A robot's forearm turns about its own length and carries the wrist. Design the tube between the two; the volume is 48 a year. Sizes are in mm from the rear joint face, x forwards along the axis.

- Rear: a spindle with a 112 pilot, 6 long, and eight M8 screws on a 140 circle, the first at 22.5 degrees.
- Front: the wrist's joint face at x = 483. Eight M8 screws at y = ±10 and ±30, z = ±67. A ring 88 in diameter enters 8 deep and centres both pieces.
- A 25 drive tube turns along the axis.
- Some arms carry a hose holder on an M8 stud, on the left side near the front.
- Load: 60 kg at x = 923 and a 22 kg wrist at x = 638, doubled for acceleration. Torsion peaks at 400 N m.
- Bending shows up directly as error at the tool.

Stiffness decides here, so I choose ductile iron over aluminium, at more than twice the modulus. The piece is round at one end and wide at the other, which suits a sand casting over a single core.

The shank tapers from 127 to 100 mm outside, with walls of about 8 mm. At x = 44 the doubled load bends it with about 1,300 N m. The section there, 127 over 110, has a modulus of 88,000 mm³, so the stress is 15 MPa. At x = 378 it is 100 over 85 and sees about 16 MPa, so the taper follows the load.

At the front the tube flares into an octagon 200 wide and 152 high, which puts metal round the two rows of wrist screws. The rear ends in a 160 mm flange. Both faces are machined with their pilots, so that the two ends stay in line. The hose holder's thread is tapped into the flare.

CAD program (CadQuery, mm):

```python
"""Forearm tube. x runs forwards along its axis; the rear joint face, from which the brief measures, lies at x = 322."""

import math
import cadquery as cq

LEAD = 0.5  # lead-in chamfer
SLIP = 0.04  # play of a pilot; each is gauged, and set by the tool's offset
PITCH = {3: 0.5, 4: 0.7, 5: 0.8, 6: 1, 8: 1.25, 10: 1.5, 12: 1.75, 16: 2, 24: 3}

TUBE_X = 322
WRIST_X = 805
COLLAR_PCD = 140
TUBE_PILOT = 112
FLARE = [(100, 0), (98, 44), (60, 75), (0, 76)]  # a quarter of the octagon at the wrist
WRIST_SCREWS = [(y, z) for y in (-30, -10, 10, 30) for z in (-67, 67)]
CARRIER_D = 88
HOLDER_STUD = 10
HOLDER_SEAT = (786, 99, 30)  # where the hose holder is screwed in


def quartered(quarter):
    """A whole outline from the quarter that runs from +x to +y."""
    half = [*quarter, *((-x, y) for x, y in quarter[::-1] if x)]
    return [*half, *((x, -y) for x, y in half[::-1] if y)]


def rounded(section, points):
    """A closed outline from a sharp first corner; a later corner's own radius may follow its two coordinates."""
    corners = [cq.Vector(p[0], p[1]) for p in points]
    section = section.moveTo(corners[0].x, corners[0].y)
    for k in range(1, len(points)):
        p = corners[k]
        r = points[k][2] if len(points[k]) > 2 else 0
        if not r:
            section = section.lineTo(p.x, p.y)
            continue
        a = (corners[k - 1] - p).normalized()
        b = (corners[(k + 1) % len(corners)] - p).normalized()
        half = a.getAngle(b) / 2
        start = p + a * (r / math.tan(half))
        middle = p + (a + b).normalized() * (r / math.sin(half) - r)
        end = p + b * (r / math.tan(half))
        section = section.lineTo(start.x, start.y).threePointArc((middle.x, middle.y), (end.x, end.y))
    return section.close()


def turned(contour):
    """A solid of revolution about x from corners (diameter, level) or (diameter, level, radius)."""
    points = [(p[1], p[0] / 2, *p[2:]) for p in contour]
    return rounded(cq.Workplane("XY"), points).revolve(360, (0, 0), (1, 0))


def flare_outline(x, scale_y=1, scale_z=1, radius=8):
    points = [(y * scale_y, z * scale_z, radius * bool(y and z)) for y, z in quartered(FLARE)]
    return rounded(cq.Workplane("YZ", origin=(x, 0, 0)), points).val()


def lofted(*sections):
    """A solid through outlines square to x."""
    return cq.Workplane(obj=cq.Solid.makeLoft(list(sections), True))


def tapped(size, length):
    """Core diameter, thread diameter, thread length and depth of a tapped hole."""
    pitch = PITCH[size]
    return round(size - pitch + 0.01, 1), size, length, length + 3 * pitch


def pilot(face, d, depth):
    """A bore with a lead-in; a negative depth runs towards -x."""
    lead = math.copysign(LEAD, depth)
    return turned([(0, face), (d + 2 * LEAD, face), (d, face + lead), (d, face + depth), (0, face + depth)])


forearm_outside = turned(
    [(0, TUBE_X), (160, TUBE_X), (160, 346, 6), (127, 364, 12), (100, 700), (100, 740), (0, 740)]
).union(
    lofted(flare_outline(704, 0.42, 0.5, 14), flare_outline(768, 1, 1, 10), flare_outline(WRIST_X, 1, 1, 10))
)

forearm_room = turned(
    [(0, TUBE_X - 10), (106, TUBE_X - 10), (106, 356), (110, 366), (85, 700), (82, WRIST_X + 10), (0, WRIST_X + 10)]
).union(
    lofted(
        flare_outline(722, 0.34, 0.42, 12),
        flare_outline(766, 0.68, 0.62, 12),
        flare_outline(WRIST_X - 14, 0.68, 0.62, 12),
    )
)

tube = (
    forearm_outside.cut(forearm_room)
    .cut(pilot(TUBE_X, TUBE_PILOT + SLIP, 7))  # rear pilot
    .cut(pilot(WRIST_X, CARRIER_D + SLIP, -8))  # front pilot
)

# spindle screws
tube = (
    tube.copyWorkplane(cq.Workplane("ZY", origin=(TUBE_X, 0, 0)))
    .polarArray(COLLAR_PCD / 2, 22.5, 360, 8)
    .cboreHole(*tapped(8, 16))
)

# wrist screws
tube = (
    tube.copyWorkplane(cq.Workplane("YZ", origin=(WRIST_X, 0, 0)))
    .pushPoints(WRIST_SCREWS)
    .cboreHole(*tapped(8, 17))
)

# hose holder
tube = (
    tube.copyWorkplane(cq.Workplane("ZX", origin=HOLDER_SEAT))
    .pushPoints([(0, 0)])
    .cboreHole(*tapped(8, HOLDER_STUD + 3))
)

result = tube
```
